- This is the backbone of an artificial hand: it carries four finger units on the wrist plate.
- Datum: middle of the palm's heel; x toward the thumb, y toward the back of the hand, h upward.
- Wrist plate: top at h 4, 47 across. Four M3 screws come from below at x ±7.5 and ±15.5, y 5.2.
- Finger pivots: y -3.3 for the first two and -3 for the others, at (x, h) = (26, 88), (6, 88), (-15, 85), (-36.5, 79), fanned by 0.5, 2, 5 and 9 degrees. The first two are also turned toward each other, by 2.5 and 2 degrees.
- Each unit has a shoulder 12.3 wide and a tail that seats 15.6 behind the pivot, with M2.5 screws 17.5 and 24 below it. Its drive is 14.8 wide and reaches 12.4 behind the pivot and 57.6 below it.
- A board, 52 x 26, lies at the back on four M2 screws at x ±23.5, h 21 and 41. Leads pass from it to the drives, and eight supply leads come up to it through the middle of the wrist plate.
- Back cover: two M2 screws from behind, tapped into this part at (x, h) = (-8, 47.6) and (2, 54.4).
- Palm cover and gear case: countersunk M2 screws pass through this part from the back, at (17, 66), (-22.8, 59) and (-20, 14) for the cover, and at (-14.5, 23.5) and (27, 26.5) for the case.
- Load: 440 N upward at y -27.
- 250 a year.

Between the drives' backs and the tails' seats there are 3.2 mm, so the plate can be 3 mm thick and no more. Alone it would be limp. I leave ribs 7.5 mm high in the gaps between the drives, where they cost no room, and mill the whole from 7075-T6.

The foot decides the screws. The load lies 32 mm in front of them and prises the foot over its rear edge. Two heels move that edge back to y 18, which is 12.8 mm behind the screws: 440 N x 45 / 12.8 is 1,550 N, or about 390 N on each M3. With the plate's own back as the edge it would be about 590 N.

Each finger's shoulder fits a slot 12.4 mm wide. It fills only 3.5 mm of the slot's straight walls, so the play of 0.1 mm alone would let the finger lean by about 1.6 degrees: slot and countersunk tail screws set its fan angle together. Most of the part is milled from two sides. The slots and seats of the two turned fingers are cut afterwards on an angle plate. Oval windows let the leads through.

The model, in CadQuery:

```python
"""Chassis. A ribbed plate behind the drives, with a foot on the wrist plate and a slotted bar for the knuckle blocks."""

import math
import cadquery as cq

KNUCKLE_Y = -3
# name, x, h, fan, aim: its closing plane is turned toward the thumb side, so that index and middle converge
FINGERS = [("index", 26, 88, 0.5, -2.5), ("middle", 6, 88, 2, 2),
           ("ring", -15, 85, 5, 0), ("little", -36.5, 79, 9, 0)]
LEAD_IN = 0.3
GEAR_MODULE = 0.4
PINION_TEETH = 18
WHEEL_TEETH = 35
SCREW_U = 4.5
MOTOR_U = SCREW_U - GEAR_MODULE * (PINION_TEETH + WHEEL_TEETH) / 2
CHASSIS_U, CHASSIS_T = -12.6, 3
CHASSIS_BACK_U = CHASSIS_U - CHASSIS_T
TAIL_END = -27.5
TAIL_SCREWS = (-17.5, -24)
TAIL_SEAT, SEAT_SINK = 13.4, 0.3  # an aimed finger's tail lies in a slanted seat, so wide, and so deep in its middle
DECK_W = -6.5
BAR_U = -5.1
BAR_SLOT = 12.4
BAR_SLOT_FLOOR = -13.8
CHASSIS_Y = KNUCKLE_Y - CHASSIS_U
CHASSIS_BACK_Y = CHASSIS_Y + CHASSIS_T
RIB_Y = KNUCKLE_Y - BAR_U  # the top of its ribs
PLATE_TOP, CHASSIS_FOOT, HEEL_LOBE, HEEL_LOBE_Y = 4, (19, 11), (3.4, 14), 18  # half width, top; from and to
CHASSIS_RIGHT = [(CHASSIS_FOOT[0], PLATE_TOP), (27, 15, 8), (36, 28, 10), (36, 74.8, 2), (39, 77, 1), (39, 81.5, 2)]
CHASSIS_LEFT = [(-45.8, 71, 2), (-45.8, 65, 1), (-43.3, 62.5, 2), (-39.3, 41, 12), (-33, 23, 12), (-27, 14, 8), (-CHASSIS_FOOT[0], PLATE_TOP)]
TRUNK_WINDOW = (14, 6)
TRUNK_AT = (1, 14.8)
LEAD_WINDOW = (9, 5)
LEAD_AT = (3.2, -31.4)
DRIVE_POCKET, DRIVE_POCKET_TOP, POCKET_CORNER = (-7.4, 8), -11.5, 2.6  # from and to across the drive
HEEL_POCKET = (23, 14)  # wide and high, above the foot; the leads gather in it
FOOT_SCREWS, FOOT_SCREW_Y = (-15.5, -7.5, 7.5, 15.5), 5.2
BOARD_SCREWS, STANDOFF_D, STANDOFF_H = [(-23.5, 21), (23.5, 21), (-23.5, 41), (23.5, 41)], 5, 1.5
PALM_SCREWS = [(17, 66), (-22.8, 59), (-20, 14)]
SWITCH_AT = (-3, 51)
SWITCH_SCREW = (5, 3.4)
BACK_SCREWS = [(SWITCH_AT[0] + k * SWITCH_SCREW[0], SWITCH_AT[1] + k * SWITCH_SCREW[1]) for k in (-1, 1)]  # for the back cover
CASE_SCREWS = [(-14.5, 23.5), (27, 26.5)]
CASE_FLOOR = -58.2
PITCH = {2: 0.4, 3: 0.5}
SUNK = 2.24  # head of a countersunk screw, in diameters


def outline(sheet, corners):
    """A closed outline on a workplane through corners (x, y) or (x, y, radius)."""
    points = [cq.Vector(*c[:2]) for c in corners]
    for k, corner in enumerate(corners):
        p = points[k]
        a, b = (points[k - 1] - p).normalized(), (points[(k + 1) % len(points)] - p).normalized()
        radius, half = corner[2] if len(corner) > 2 else 0, a.getAngle(b) / 2
        run = radius / math.tan(half)
        start = p + a * run
        sheet = sheet.lineTo(start.x, start.y) if k else sheet.moveTo(start.x, start.y)
        if radius:
            middle = p + (a + b).normalized() * (radius / math.sin(half) - radius)
            end = p + b * run
            sheet = sheet.threePointArc((middle.x, middle.y), (end.x, end.y))
    return sheet.close()


def rounded(sheet, center, wide, high, radius):
    """A rectangle with round corners on a workplane."""
    x, y = center
    return outline(sheet, [(x + i * wide / 2, y + j * high / 2, radius) for i, j in ((1, 1), (-1, 1), (-1, -1), (1, -1))])


def blind_tap(d, depth, lead=0):
    """A blind tapped hole with its pilot, from the origin up along Z."""
    core, deep = d - PITCH[d], depth + 2 * PITCH[d]
    profile = [(0, 0), (d / 2 + lead, 0)]
    if lead:
        profile.append((d / 2, lead))
    profile += [(d / 2, depth), (core / 2, depth), (core / 2, deep), (0, deep + 0.18 * core)]
    return cq.Workplane("XZ").polyline(profile).close().revolve(360, (0, 0), (0, 1))


KNUCKLES = [cq.Location((x, KNUCKLE_Y - SEAT_SINK * bool(aim), h))
            * cq.Location((0, 0, 0), (0, 1, 0), -fan)
            * cq.Location((0, 0, 0), (0, 0, 1), aim) for _, x, h, fan, aim in FINGERS]


def front_view(knuckle, v, w, u=0):
    """(x, h) of a point of a finger unit."""
    x, _, h = (knuckle * cq.Location((v, -u, w))).toTuple()[0]
    return x, h


LEAD_WINDOWS = [front_view(knuckle, *LEAD_AT, CHASSIS_U) for knuckle in KNUCKLES]

half = BAR_SLOT / 2
deck = [front_view(knuckle, v, DECK_W, CHASSIS_U) for knuckle in KNUCKLES for v in (half, -half)]
back = cq.Workplane("XZ", origin=(0, CHASSIS_BACK_Y, 0))
depth = CHASSIS_BACK_Y - RIB_Y

part = outline(back, CHASSIS_RIGHT + deck + CHASSIS_LEFT).extrude(depth)
part = part.cut(rounded(back, TRUNK_AT, *TRUNK_WINDOW, TRUNK_WINDOW[1] / 2 - 0.3).extrude(depth))
for point in LEAD_WINDOWS:
    part = part.cut(rounded(back, point, *LEAD_WINDOW, LEAD_WINDOW[1] / 2 - 0.3).extrude(depth))

# a pocket for each drive leaves ribs between them; the little finger's is open to the side
floor = cq.Workplane("XZ", origin=(0, CHASSIS_Y, 0))
for knuckle, left in zip(KNUCKLES, (1, 1, 1, 2)):
    sides = [(DRIVE_POCKET[1], CASE_FLOOR), (DRIVE_POCKET[1], DRIVE_POCKET_TOP), (left * DRIVE_POCKET[0], DRIVE_POCKET_TOP), (left * DRIVE_POCKET[0], CASE_FLOOR)]
    pocket = outline(floor, [(*front_view(knuckle, v, w, MOTOR_U), POCKET_CORNER) for v, w in sides])
    part = part.cut(pocket.extrude(CHASSIS_Y - RIB_Y))
heel_pocket = rounded(floor, (0, CHASSIS_FOOT[1] + HEEL_POCKET[1] / 2), *HEEL_POCKET, POCKET_CORNER)
part = part.cut(heel_pocket.extrude(CHASSIS_Y - RIB_Y))

# two heels, over which a carried load prises the foot
heel_height = CHASSIS_FOOT[1] - PLATE_TOP - 1
part = part.union(
    back.pushPoints([(k * sum(HEEL_LOBE) / 2, PLATE_TOP + heel_height / 2) for k in (-1, 1)])
    .rect(HEEL_LOBE[1] - HEEL_LOBE[0], heel_height)
    .extrude(CHASSIS_BACK_Y - HEEL_LOBE_Y)
)
part = part.union(back.pushPoints(BOARD_SCREWS + BACK_SCREWS).circle(STANDOFF_D / 2).extrude(-STANDOFF_H))

for (*_, aim), knuckle in zip(FINGERS, KNUCKLES):
    seat = cq.Workplane(cq.Plane(knuckle * cq.Location((0, -CHASSIS_BACK_U, 0), (1, 0, 0), 90)))
    slot = outline(seat, [(half + 1.5, DECK_W + 1), (half, DECK_W - 0.5), (half, BAR_SLOT_FLOOR, 1.6), (-half, BAR_SLOT_FLOOR, 1.6), (-half, DECK_W - 0.5), (-half - 1.5, DECK_W + 1)])
    part = part.cut(slot.extrude(12, both=True))
    if aim:
        part = part.cut(rounded(seat, (0, TAIL_END - 0.5 + 30 / 2), TAIL_SEAT, 30, 1.6).extrude(-1))
    part = part.cut(seat.pushPoints([(0, w) for w in TAIL_SCREWS]).circle(2.5 / 2).extrude(CHASSIS_T))

# tapped holes in the standoffs; the lower two of the board are blind
standoff_top = cq.Workplane("XZ", origin=(0, CHASSIS_BACK_Y + STANDOFF_H, 0))
part = part.cut(standoff_top.pushPoints(BOARD_SCREWS[2:] + BACK_SCREWS).circle(2 / 2).extrude(CHASSIS_T + STANDOFF_H))
board_tap = blind_tap(2, CHASSIS_T + STANDOFF_H).rotate((0, 0, 0), (1, 0, 0), 90)
for x, h in BOARD_SCREWS[:2]:
    part = part.cut(board_tap.translate((x, CHASSIS_BACK_Y + STANDOFF_H, h)))

# countersunk screws from the back
part = (
    part.copyWorkplane(cq.Workplane("ZX", origin=(0, CHASSIS_BACK_Y, 0)))
    .pushPoints([(h, x) for x, h in PALM_SCREWS + CASE_SCREWS])
    .cskHole(2.2, SUNK * 2, 90)
)

foot_tap = blind_tap(3, CHASSIS_FOOT[1] - PLATE_TOP + 1, LEAD_IN)
for x in FOOT_SCREWS:
    part = part.cut(foot_tap.translate((x, FOOT_SCREW_Y, PLATE_TOP)))

result = part
```
